In a servo motor's holding brake, four springs push a plate against a friction disc; a ring magnet pulls it back by 0.2 mm. Design that plate.

All places are from the shaft axis. The magnet's inner pole spans diameters 17 to 26, its outer pole 39 to 51.8. The friction disc rubs on the other side, from 32 to 38.4 mm. The springs press with 25 N each on a 22.7 mm radius at 30°, 150°, 210° and 330°.

On the same radius, three fixed steel spacers of 6.2 mm at 0°, 120° and 240° guide the plate and take its share of the torque, 0.62 N m. Three M3 screws pass at 60°, 180° and 300°. A hub 16 mm across turns in the middle. At 90° two 1.3 mm wires lie between plate and housing, whose bore is 53.4 mm, while the housing slides on.

The spacers are ground to suit your thickness. 20,000 a year.

The plate closes the magnet's circuit, so it is mild steel, blanked, ground flat and nickel plated against rust.

All flux of the inner pole, 304 mm², must cross the plate at 26 mm diameter. At 3.2 mm thickness that is π x 26 x 3.2 = 261 mm², so the steel works at only 1.2 times the pole's density.

Six equal notches, 6.3 mm wide, are cut in the rim. Three slide on the spacers with 0.05 mm at each side; the other three clear the screws. The notches run 0.35 mm deeper than the spacers need, so only their straight sides guide. Torque loads each spacer with 0.62 / 0.0227 / 3 = 9 N.

The rim is cut flat at 23.5 mm from the axis, which leaves 3.2 mm for the wires. A second flat opposite makes the plate fit either way round. The 17 mm bore clears the hub by 0.5 mm.

The part in build123d (millimetres):

```python
"""Brake armature."""

from build123d import *

SIDE = 60
LEAD_IN = 0.3
BRAKE_D = 51.8
BRAKE_BORE = 17
BRAKE_CIRCLE_R = 22.7
BRAKE_SCREW_ANGLE = 0
ARMATURE_FLAT = 23.5
ARMATURE_T = 3.2
GUIDE_W, BRAKE_PLATE_R = 6.3, 1.5


def armature_outline():
    """Three notches run on the spacers and three clear the M3 screws; it fits either way round."""
    with BuildSketch() as sketch:
        Circle(BRAKE_D / 2)
        Rectangle(SIDE, 2 * ARMATURE_FLAT, mode=Mode.INTERSECT)
        with PolarLocations(BRAKE_D / 2, 6, BRAKE_SCREW_ANGLE):
            SlotCenterToCenter(BRAKE_D - 2 * BRAKE_CIRCLE_R + 2 * LEAD_IN, GUIDE_W, mode=Mode.SUBTRACT)
        fillet([v for v in sketch.vertices() if v.center().length > ARMATURE_FLAT], BRAKE_PLATE_R)
        Circle(BRAKE_BORE / 2, mode=Mode.SUBTRACT)
    return sketch.sketch


with BuildPart() as armature:
    extrude(armature_outline(), amount=ARMATURE_T)

result = armature.part
```
